- Middle-stage link of a toy scissor mechanism that lifts a fish's jaws out of a reef.
- Measure along the link from its crossing pivot, positive upward.
- At −14.5 mm and at 0 this link holds fixed wooden pegs, each with a 4 mm end 3 mm long. The neighbouring links turn on them.
- At +21.5 mm it turns on a 5 mm journal that belongs to the next link.
- Parallel links share its layer. The one above is 14.5 mm wide and comes within 17.4 mm, centreline to centreline. The one below is 11 mm wide and comes within 21.4 mm.
- With the jaws forced shut it carries 0.9 N m of bending at the crossing, in its plane.
- The upper end can be seen above the reef; the lower end is hidden.
- Indoors, hand-assembled. Make 20,000 a year.

The link is flat, loaded in its plane and shares a layer with its neighbours, so it is a 3 mm plywood plate cut by laser.

Its two ends differ. The hidden lower arm is 11 mm wide with a round end. From the crossing it widens over 8 mm to 14.5 mm, and the visible upper arm ends square with 3 mm corners, 9.5 mm past its pivot. At 14.5 mm it still clears the parallel link above by 2.9 mm.

The two lower holes are 3.92 mm and grip their pegs. The upper one is 5.2 mm and runs free on its 5 mm journal.

Bending peaks at the crossing, where the plate is still 11 mm wide. The section there has 58 mm³ after the hole, so 0.9 N m gives about 16 MPa. At the upper pivot, 4.6 mm of wood remains on each side of the larger hole.

CAD program (OpenSCAD, mm):

```openscad
/* Rear link. */

$fn = 96;

PLY = 3;  // birch; set to the measured thickness of each lot
GRIP = 0.08;  // interference of the tight holes on their pegs, which need no glue
PEG_D = 4;
JOURNAL_D = 5;
PEG_PLAY = 0.2;  // a pivot peg is pressed in up to its journal, which sets the play both ways
PEG_TIGHT = PEG_D - GRIP;
PEG_FREE = JOURNAL_D + PEG_PLAY;
LINK_PITCH = 21.5;
LINK_W = 14.5;
LINK_END = 9.5;
LINK_R = 3;
SHORT_ARM = 14.5;
ARM_END_D = 11;
ARM_TAPER = 8;

eps = 0.01;

module hole(x, d) {
    translate([x, 0, -eps])
        cylinder(d = d, h = PLY + 2 * eps);
}

// A slim arm with round ends, over the full length of the link.
module slim_arm() {
    hull()
        for (x = [-SHORT_ARM, LINK_PITCH])
            translate([x, 0])
                circle(d = ARM_END_D);
}

// The upper arm, toward +x, is wide and square.
module wide_arm() {
    slim = ARM_END_D / 2;
    wide = LINK_W / 2;
    end = LINK_PITCH + LINK_END;
    hull() {
        polygon([[0, -slim], [ARM_TAPER, -wide], [ARM_TAPER, wide], [0, slim]]);
        for (side = [-1, 1])
            translate([end - LINK_R, side * (wide - LINK_R)])
                circle(r = LINK_R);
    }
}

// From its crossing, with the upper arm toward +x.
module link() {
    difference() {
        linear_extrude(height = PLY)
            union() {
                slim_arm();
                wide_arm();
            }
        hole(-SHORT_ARM, PEG_TIGHT);
        hole(0, PEG_TIGHT);
        hole(LINK_PITCH, PEG_FREE);
    }
}

link();
```
